The stem carries a handle's quarter turn down to the ball of a water valve, and keeps drinking water in at 8.6 bar and 71 °C. With heights from the ball's centre, it is fitted from below through a 10 mm bore into an 8 mm bore, which has a ledge at 7.6 mm, a lead-in opening to 8.58 mm, and ends at 15.3 mm. Below, it drives a slot 3 mm wide with its floor at 4.5 mm, in a 14.5 mm ball flattened on top at 6.4 mm. Above, a handle socket 8.03 mm in diameter and 6.03 mm across its flats, parallel to the slot, spans 15.55 to 19.3 mm, and an M4 screw reaches 6.5 mm down from its floor. Someone may press 150 N on the handle 23 mm off the axis. The valve sells 100,000 a year, with one stem in each.

Fitted from below, the stem can carry a 9.8 mm collar that stops on the ledge, so pressure cannot blow it out. The thrust is only 43 N.

Two 6 × 1.2 mm O-rings seal in series. Their grooves are 6.05 mm across and squeeze the cord about 19%. Fitted, the rings measure about 8.45 mm, so the 8.58 mm lead-in swallows them.

The tang is 2.85 mm thick and loose in the slot, leaving the ball free to centre itself. It ends at 4.8 mm, 0.3 mm off the slot's floor. The top flats are 5.94 mm across.

Low-lead C46500 is turned from half-hard bar. The tang is milled with the stem held by its flats, which keeps the two in line.

The weak spot is the upper groove, where the M4 hole leaves a ring 6.05 mm outside and 4 mm inside. About 0.7 of the 3.5 N m bending reaches it: 2500 / 17.6 = 142 MPa, close to the yield of soft bar. Soft bar would leave no margin, so the bar is ordered half-hard, with a yield of at least 200 MPa on its certificate: 200 / 142 = 1.4.

The part in OpenSCAD (millimetres):

```openscad
// Stem. Fitted from inside: pressure holds its collar against the body's shoulder.

$fn = 96;
eps = 0.01;

// Bar: C46500, half-hard, yield at least 200 MPa, for the thin ring between the upper groove and the M4 hole

LEAD_IN = 0.5;
LEAD_ANGLE = 30;
PLAY = 0.06;
STEM_D = 8;
STEM_AF = 6;
STEM_TOP = 19.3;
FLATS_L = 4.2;
SHOULDER = 7.6;
STEM_COLLAR_D = 9.8;
STEM_COLLAR_H = 0.8;
TANG_D = 8.5;  // free in the slot, so that the seats alone centre the ball
TANG_W = 2.85;
TANG_END = 4.8;
GROOVE_D = 6.05;  // glands of the stem's O-rings
GROOVE_W = 1.6;
GROOVES = [10, 12.5];
TAP_DEPTH = 7.6;
DRILL_DEPTH = 9;
SCREW_D = 4;
SCREW_PITCH = 0.7;

LEAD_STEP = LEAD_IN * tan(LEAD_ANGLE);
JOURNAL_R = (STEM_D - PLAY) / 2;
TANG_ROOT = SHOULDER - STEM_COLLAR_H;
JOURNAL = [
    [JOURNAL_R - LEAD_STEP, STEM_TOP],
    [JOURNAL_R, STEM_TOP - LEAD_IN],
    [JOURNAL_R, SHOULDER],
    [STEM_COLLAR_D / 2, SHOULDER]
];

module groove() {
    linear_extrude(GROOVE_W)
        difference() {
            circle(r = STEM_D);
            circle(d = GROOVE_D);
        }
}

module stem() {
    difference() {
        rotate_extrude()
            polygon(concat(
                [[0, STEM_TOP]],
                JOURNAL,
                [[STEM_COLLAR_D / 2, TANG_ROOT], [0, TANG_ROOT]]
            ));
        for (z = GROOVES)
            translate([0, 0, z - GROOVE_W / 2])
                groove();
    }
}

module tang() {
    translate([0, 0, TANG_END])
        linear_extrude(TANG_ROOT - TANG_END + eps)
            intersection() {
                circle(d = TANG_D);
                square([2 * TANG_D, TANG_W], center = true);
            }
}

module flats() {
    translate([0, 0, STEM_TOP - FLATS_L])
        linear_extrude(FLATS_L + eps)
            difference() {
                circle(r = STEM_D);
                square([STEM_D, STEM_AF - PLAY], center = true);
            }
}

module screw_hole() {
    translate([0, 0, STEM_TOP - DRILL_DEPTH])
        cylinder(d = SCREW_D - SCREW_PITCH, h = DRILL_DEPTH + eps);
    translate([0, 0, STEM_TOP - TAP_DEPTH])
        cylinder(d = SCREW_D, h = TAP_DEPTH + eps);
}

difference() {
    union() {
        stem();
        tang();
    }
    flats();
    screw_hole();
}
```
